Between the two end shields of a servo motor, 83 mm apart, a tube must hold the stator, lead its heat outward and carry 3.4 Nm of peak torque at up to 105 °C. From the tube's front end, the steel stator lies at 13 to 68 mm; it is 50.07 to 50.147 mm across, goes in from the rear, and has winding ends up to 48 mm across. Each shield enters by 5 mm with a spigot of 50.97 mm and an O-ring, and is clocked by a 2 x 6 mm dowel at (14.8, -24.2). Four M3 tie screws run the whole length at (±24.2, ±14.8). The outside may fill a 55 mm square, except that 8.5 mm screw heads must pass along the corners, on a 63 mm circle. We need 20,000 a year.

The section is the same from end to end, so it is extruded in 6063-T6, sawn, and bored from both ends. The die gives the corner flutes and the four 3.7 mm screw channels without machining.

The stator is held by grip alone. Its seat is 49.98 mm, +0.018/0, which gives 0.072 to 0.167 mm of interference. Heated to 195 °C, the seat grows by about 0.2 mm and the stack drops in, guided by a cone at the rear. It stops on a land of 49 mm, which the 48 mm winding ends pass.

At 105 °C the aluminium gives back about 0.048 mm. The loosest pair keeps 0.024 mm, but not all of it grips: at a roughness of Rz 6.3 µm each, the flattened peaks take 0.8 x (6.3 + 6.3) = 10 µm. Then 0.014 mm stays, good for some 45 Nm at a friction of 0.15. With a plain 50 mm seat this pair would be about 0.006 mm short of any grip when hot, and the stator could turn.

The tightest pair, at 0.167 mm, still drops in at 195 °C. Cold, it presses with about 16 MPa and pulls the wall to some 185 MPa at the flutes, where 2.1 mm carries it all. 6063-T6 is sure to bear only 170 MPa, so it may yield a little there, but the grip that it keeps is still far above the loosest pair's.

The end bores are 51 mm and open with a 0.4 mm lead-in, so the O-rings aren't cut. The wall is thinnest beside the screw channels, about 1.5 mm at the seat, 1.4 mm toward the flutes, 1 mm at the end bores and only 0.6 mm at the mouth of their lead-in.

CAD program (FreeCAD, mm):

```python
"""Housing."""

from math import radians, sin, tan

import FreeCAD as App
import Part
from FreeCAD import Vector

FRAME = 55
LAND = 37  # the flat between two corner flutes
FLUTE_ROOT, FLUTE_R, FLUTE_EDGE = 17.1, 4.5, 0.8  # room for M5 socket heads
SPIGOT_LENGTH = 5
LEAD_LENGTH, LEAD_RISE = 1, 0.4  # lead-in of bores that take an O-ring
SCREW_FAR, SCREW_NEAR = 24.2, 14.8  # screws run in the lands beside the flutes
TIE_POINTS = [(sx * SCREW_FAR, sy * SCREW_NEAR) for sx, sy in ((1, 1), (-1, 1), (-1, -1), (1, -1))]
DRILL_POINT, MOUTH = 118, 0.2  # MOUTH: the chamfer of the dowel holes
DOWEL_D = 2
DOWEL_SUNK = 3.5
DOWEL_TIGHT = 1.98
HOUSING_DOWEL = (SCREW_NEAR, -SCREW_FAR)
FRONT_LENGTH = 22
TIE_CHANNEL = 3.7
HOUSING_LENGTH, HOUSING_BORE, STATOR_SEAT, HOUSING_LAND = 83, 51, 49.98, 49  # the seat, +0.018/0, still grips the stator at 105 C
STACK_Z = 35


def half_section(*points):
    """A closed outline of (radius, z) points, to revolve."""
    corners = [Vector(r, 0, z) for r, z in points]
    return Part.Face(Part.makePolygon(corners + corners[:1]))


def revolved(section):
    return section.revolve(Vector(0, 0, 0), Vector(0, 0, 1), 360)


def drilled(d, depth):
    """Half section of a blind hole that runs to -z and ends in the drill's point."""
    return half_section((0, 0), (d / 2, 0), (d / 2, -depth), (0, -depth - d / 2 / tan(radians(DRILL_POINT / 2))))


def mouth(d):
    return half_section((0, 0), (d / 2 + MOUTH, 0), (0, -d / 2 - MOUTH))


def dowel_seat():
    hole = revolved(drilled(DOWEL_D - 0.2, DOWEL_SUNK))
    hole = hole.fuse(Part.makeCylinder(DOWEL_TIGHT / 2, DOWEL_SUNK, Vector(0, 0, -DOWEL_SUNK)))
    return hole.fuse(revolved(mouth(DOWEL_D))).removeSplitter()


def frame_corners():
    """The corners of the fluted section, each with its radius."""
    quarter = [(FRAME / 2, LAND / 2, FLUTE_EDGE), (FLUTE_ROOT, FLUTE_ROOT, FLUTE_R), (LAND / 2, FRAME / 2, FLUTE_EDGE)]
    return [(x * c - y * s, x * s + y * c, r) for c, s in ((1, 0), (0, 1), (-1, 0), (0, -1)) for x, y, r in quarter]


def rounded_outline(corners):
    points = [Vector(x, y, 0) for x, y, _ in corners]
    arcs = []
    for i, (_, _, radius) in enumerate(corners):
        corner = points[i]
        back = (points[i - 1] - corner).normalize()
        ahead = (points[(i + 1) % len(points)] - corner).normalize()
        half_angle = back.getAngle(ahead) / 2
        reach = radius / tan(half_angle)
        middle = corner + (back + ahead).normalize() * (radius / sin(half_angle) - radius)
        arcs.append((corner + back * reach, middle, corner + ahead * reach))
    edges = []
    for i, arc in enumerate(arcs):
        edges.append(Part.LineSegment(arcs[i - 1][2], arc[0]).toShape())
        edges.append(Part.Arc(*arc).toShape())
    return Part.Face(Part.Wire(edges))


HOUSING_FRONT_LINE = [(HOUSING_BORE / 2 + LEAD_RISE, 0), (HOUSING_BORE / 2, LEAD_LENGTH), (HOUSING_BORE / 2, SPIGOT_LENGTH + 0.5), (HOUSING_LAND / 2, SPIGOT_LENGTH + 0.5)]
HOUSING_REAR_LINE = [*[(r, HOUSING_LENGTH - z) for r, z in HOUSING_FRONT_LINE[:3]], (STATOR_SEAT / 2, HOUSING_LENGTH - SPIGOT_LENGTH - 2),
                     (STATOR_SEAT / 2, STACK_Z - FRONT_LENGTH), (HOUSING_LAND / 2, STACK_Z - FRONT_LENGTH)]

housing = rounded_outline(frame_corners()).extrude(Vector(0, 0, HOUSING_LENGTH))
for x, y in TIE_POINTS:
    housing = housing.cut(Part.makeCylinder(TIE_CHANNEL / 2, HOUSING_LENGTH, Vector(x, y, 0)))
housing = housing.cut(revolved(half_section((0, 0), *HOUSING_FRONT_LINE, *HOUSING_REAR_LINE[::-1], (0, HOUSING_LENGTH))))

x, y = HOUSING_DOWEL
front = App.Placement(Vector(x, y, 0), App.Rotation(Vector(1, 0, 0), 180))
rear = App.Placement(Vector(x, y, HOUSING_LENGTH), App.Rotation())
for place in (front, rear):
    housing = housing.cut(dowel_seat().transformed(place.toMatrix()))

result = housing
Part.show(result)
```
